We need a nut that locks a plastic gas tube into a pump fitting. The tube is 14 mm outside. Lengths are from the fitting's end, positive along the tube.

The fitting has an outside thread M20 × 1.5 over its last 21 mm. A split grip ring rests on its end, round the tube. From 1 to 4 mm the ring tapers from 18.6 to 15.6 mm across, and it must be pushed inward and against the fitting, where it also keeps an O-ring in place.

Gas at 1 bar gauge pulls on the tube with 0.1 × π × 7² = 15 N. Crankcase ribs pass 15.5 mm below the tube's axis. For cleaning, a technician unscrews the nut and slides it back along the tube.

Spilled acid or ethanol may wet it, in rooms at 5 to 40 °C. Each pump has two, so plan for 3,000 a year.

One inner cone does the clamping. It has the grip ring's own taper, from 18.6 to 15.6 mm over 3 mm, so tightening the nut pushes the ring onto the tube and against the fitting together. Beyond the cone the mouth is about 15.5 mm wide, which lets the nut slide back over the 14 mm tube.

The thread covers 20 mm of the fitting's 21 mm. It must also pass over the grip ring, and standard M20 × 1.5 crests, 18.4 mm across, would catch on the ring's 18.6 mm. So the nut's crests are opened to 19 mm. That clears the ring, lets the core's cone out past the thread, and leaves (20 − 19) / 2 = 0.5 mm of thread depth, ample for 15 N. Outside, the nut narrows from 24.6 to 23.6 mm, which is the draft it needs to leave the mould. About 2 mm of wall remains over the thread. A smooth, round outside would give a wet glove little to turn the nut by, so twelve grip ridges, 1 mm high, run along it and narrow with it. They reach 12.3 + 1 = 13.3 mm from the axis, and the crankcase ribs stay 15.5 − 13.3 = 2.2 mm away.

PVDF withstands acid and ethanol, and can be injection moulded with its thread. The threaded core has to be unscrewed from the finished nut, which would otherwise turn with it. Ten notches, 1.5 mm deep, in the end face let a toothed ring in the mould hold the nut. They lie on the fitting's side, away from the cone.

The part in CadQuery (millimetres); the thread is drawn as a plain bore, as wide as its opened crests:

```python
"""Link nut. z = 0 is the end of the fitting, an elbow; the nut bears on the grip ring."""

import cadquery as cq

ELBOW_D = 20
CREST_D = 19  # the nut's M20 x 1.5 thread, its crests opened to pass the grip ring
NUT_D = 24
NUT_GRIP = 20
NUT_WALL = 6.5
GRIP_CONE = [(9.3, 1), (7.8, 4)]


def turned(*profile):
    """A solid of revolution about z from (radius, z) corners."""
    return cq.Workplane("XZ").polyline(profile).close().revolve(360, (0, 0, 0), (0, 1, 0))


def nut_notches():
    """The mould holds the nut by these while its core unscrews."""
    return (
        cq.Workplane("XY", origin=(0, 0, -NUT_GRIP))
        .polarArray(ELBOW_D / 2, 18, 360, 10)
        .rect(2.6, 3)
        .extrude(1.5, taper=3)
    )


def grip_ridges():
    """A wet glove turns the nut by these; they narrow toward the mouth to leave the mould."""
    return (
        cq.Workplane("XY", origin=(0, 0, -NUT_GRIP))
        .polarArray(NUT_D / 2, 15, 360, 12)
        .rect(2.6, 2)
        .extrude(NUT_GRIP + 3, taper=1)
    )


mouth, clear = GRIP_CONE[1][0], GRIP_CONE[0][1]
nut = (
    turned(
        (CREST_D / 2, -NUT_GRIP),
        (NUT_D / 2 + 0.3, -NUT_GRIP),
        (NUT_D / 2 - 0.2, NUT_WALL),
        (mouth - 0.1, NUT_WALL),
        *GRIP_CONE[::-1],
        (CREST_D / 2, clear),
    )
    .faces(">Z")
    .edges(cq.selectors.RadiusNthSelector(-1))
    .fillet(2.5)
    .union(grip_ridges())
    .cut(nut_notches())
)

result = nut
```
